Each of a climbing robot's four suction cups hangs on a 10 mm rod that slides up and down through the floor plate, and this part guides the rod. Heights are from the floor's top face. The floor is 4 mm thick with an 18.3 mm hole; under it a backing ring reaches down to -13 mm, and three M3 screws come up through both on a 25 mm circle. A coil spring of 32 mm inside diameter stands on the floor round the guide and must be kept central. The rod runs in two plastic bushes, 12 mm outside, 10 mm long with a 1 mm flange. A cam pushes the rod's head with 200 N up to 12 mm off centre, and the head must stop at 17.5 mm. Water gets in; 160 guides a year.

The cam's offset push is what sizes this part: 200 N × 12 mm = 2.4 N m, which the two bushes must take as a couple. I put them as far apart as the heights allow.

The tube runs from -13 to 16.5 mm. With a bush pressed into each end, their middles are 21.5 mm apart, so each sees about 112 N, or 1.1 MPa on its 10 × 10 mm. The upper bush's flange ends at 17.5 mm and is the stop for the rod's head.

Everything is round about one axis, so it is turned from 6061-T6 and anodised. The tube is 18 mm outside, to drop into the floor's hole, and 12 mm inside for the bushes. A flange 4 mm thick rests on the floor and has the three M3 threads. Its 30.5 mm diameter also centres the spring, with 0.75 mm of play all round.

The model, in FreeCAD:

```python
"""Rod guide."""

import math
import FreeCAD as App
import Part
from FreeCAD import Vector

EDGE = 0.4  # lead-in on shafts and bores
FLOOR_Z = 44
CUP_LIP_Z = 3
INSERT_H = 12.5
BALL_CAP_D = 38
BALL_CAP_T = 5.5
CUP_BUFFER = (20, BALL_CAP_D, 10)
GUIDE_D, GUIDE_FLANGE_D, GUIDE_FLANGE_T, GUIDE_PCD, GUIDE_TOP = 18, 30.5, 4, 25, 60.5  # its flange centres the spring
ROD_BUSH = (10, 12, 10, 18)
BUFFER_Z = CUP_LIP_Z + INSERT_H + BALL_CAP_T
BUFFER_SEAT_Z = BUFFER_Z + CUP_BUFFER[2]


def polar(centre, radius, angle):
    return centre[0] + radius * math.cos(math.radians(angle)), centre[1] + radius * math.sin(math.radians(angle))


def ring_of(diameter, count, start=0, centre=(0, 0)):
    return [polar(centre, diameter / 2, start + 360 * k / count) for k in range(count)]


def bore(diameter, depth, x, y, z):
    return Part.makeCylinder(diameter / 2, depth, Vector(x, y, z - depth))


def lathe_line(steps, inside=False):
    """(radius, z) corners of a stepped outside or bore, from (diameter, from, to) steps; each edge that stands out is broken."""
    points, way = [], -1 if inside else 1
    for k, (d, z0, z1) in enumerate(steps):
        for z, other, inward in ((z0, k - 1, 1), (z1, k + 1, -1)):
            rise = way * (d - steps[other][0]) / 2 if 0 <= other < len(steps) else 1
            broken = [(d / 2 - way * EDGE, z), (d / 2, z + inward * EDGE)][::inward]
            points += broken if rise > EDGE + 0.1 else [(d / 2, z)]
    return points


def turned(outside, inside):
    """The half section between a stepped outside and a stepped bore."""
    line = lathe_line(outside)
    back = lathe_line(inside, True)
    points = [Vector(r, 0, z) for r, z in line + back[::-1]]
    return Part.Face(Part.makePolygon(points + points[:1]))


GUIDE_SCREWS = ring_of(GUIDE_PCD, 3, 90)
GUIDE_FOOT, GUIDE_HEAD = BUFFER_SEAT_Z - FLOOR_Z, GUIDE_TOP - FLOOR_Z
GUIDE_STEPS = ([(GUIDE_D, GUIDE_FOOT, 0), (GUIDE_FLANGE_D, 0, GUIDE_FLANGE_T), (GUIDE_D, GUIDE_FLANGE_T, GUIDE_HEAD)], [(ROD_BUSH[1], GUIDE_FOOT, GUIDE_HEAD)])

guide = turned(*GUIDE_STEPS).revolve(Vector(0, 0, 0), Vector(0, 0, 1), 360)
guide = guide.cut([bore(3, GUIDE_FLANGE_T, x, y, GUIDE_FLANGE_T) for x, y in GUIDE_SCREWS])

result = guide
Part.show(result)
```
